At the foot of a belt lift, a toothed idler turns on two 6001 bearings, bore 12 mm and 8 mm wide, with a 14 mm spacer between their inner rings. I need the fixed axle that carries them.

It stands on a 10 mm aluminium plate with an M8 thread. From the plate's face, the first bearing begins at 9 mm, and the stack ends at 39 mm. An M8 x 50 screw with a washer of 16 mm outside diameter comes from the free end and holds everything. Only the inner rings may be clamped.

The belt's two strands together pull up to 750 N, centred on the stack. Indoors, dry. We build 40 lifts a year, with one of these in each.

One screw has to clamp post and bearings to the plate, so the post is a stepped sleeve round it. I turn it from 11SMnPb30 bar, which cuts cleanly, and blacken it against rust.

The foot is 16 mm across and 9 mm long. It sets the idler's distance and gives the inner ring a 2 mm shoulder, clear of the outer one. The seat is 12 mm across and 29.5 mm long, 0.5 mm less than the nominal stack. Each 6001 may be up to 0.12 mm narrower than 8 mm, so on a 30 mm seat the washer can land on the seat's end and leave the inner rings up to 0.24 mm loose. At 29.5 mm, two such bearings still stand 0.26 mm beyond the seat, which is ample for the tolerances of spacer and seat, and the washer always clamps the rings. A 0.5 mm chamfer leads the bearings on. The bore is 9 mm, for the M8 screw, which enters the plate by 9.4 mm.

The weakest section is the seat at the shoulder, 12 mm outside and 9 inside. The pull acts 15 mm away: 750 x 15 / 116 mm³ = 97 MPa, low for this steel. At the plate, the larger foot sees 50 MPa.

The part in build123d (millimetres):

```python
"""Idler post."""

from build123d import *

CLEAR = {3: 3.4, 4: 4.5, 5: 5.5, 6: 6.6, 8: 9, 10: 11}
IDLER_POST = (9, 30)


def outline(points, mode=Mode.ADD):
    clockwise = sum(a[0] * b[1] - a[1] * b[0] for a, b in zip(points, [*points[1:], points[0]])) < 0
    Polygon(*(points[::-1] if clockwise else points), align=None, mode=mode)


def turned(profile):
    """Revolves (radius, z) corners about z."""
    with BuildSketch(Plane.XZ) as half:
        outline(profile)
    revolve(half.sketch, Axis.Z)


def bearing_post_profile(shoulder, stack):
    """The foot stands on z = 0, and the seat above it ends 0.5 short of the nominal stack, so that the washer clamps the inner rings; the bore clears an M8 screw."""
    top, bore = shoulder + stack - 0.5, CLEAR[8] / 2
    return [(bore, 0), (8, 0), (8, shoulder), (6, shoulder), (6, top - 0.5), (5.5, top), (bore, top)]


with BuildPart() as stud:
    turned(bearing_post_profile(*IDLER_POST))

result = stud.part
```
